Each side beam of a tracked underwater robot is 40 mm wide. The front cross tube lies on the inner 32 mm of that width; the rear one ends at the beam's inner side, welded to a 45 mm tube that lies on the beam. When the robot works across a bank the ground pushes the track sideways with 0.82 kN at each joint, 202 mm below the tube. We need a stiffener for the inside corner between the tube's flat underside and a vertical 3 mm plate on the beam's inner side. From that corner, a 144 mm wheel disc turns with its near face 12 mm from the plate, its axle 102 mm below the tube and, lengthwise, 46 mm from the stiffener's middle plane at the front joint and 66 mm at the rear one. Mud and fresh water get everywhere; 240 are needed a year.

The joint has to carry 820 x 0.202 = 166 N m. The front joint is the narrower: tube and beam share only 32 mm there, and on that alone it means a couple of about 5.2 kN at the edges. A triangle with 45 mm legs widens the base to 80 mm with the plate, and the couple falls to 2.1 kN.

The wheel sets the upper limit. At 12 mm from the plate this gusset hangs down 36 mm, and the disc's rim comes up to about 45 mm below the tube. Legs of 60 mm would touch it.

It is 3 mm S235, like the plate it meets, cut by laser and welded on both sides. The two sharp tips are cut off to 3 mm noses, so the weld can run round them and doesn't burn them away. It is coated with the frame.

The model, in FreeCAD:

```python
"""Beam gusset. About the corner between an inner hanger and the underside of a cross tube."""

import FreeCAD as App
import Part
from FreeCAD import Vector

HANGER_T = 3
BEAM_GUSSET, BEAM_GUSSET_NOSE = 45, 3  # under the cross tubes: they hold the side beams square against the tracks' side load

points = [(0, 0), (0, -BEAM_GUSSET), (BEAM_GUSSET_NOSE, -BEAM_GUSSET), (BEAM_GUSSET, -BEAM_GUSSET_NOSE), (BEAM_GUSSET, 0)]
t = HANGER_T

outline = Part.makePolygon([Vector(x, y, 0) for x, y in points + points[:1]])
result = Part.Face(outline).extrude(Vector(0, 0, t))
Part.show(result)
```
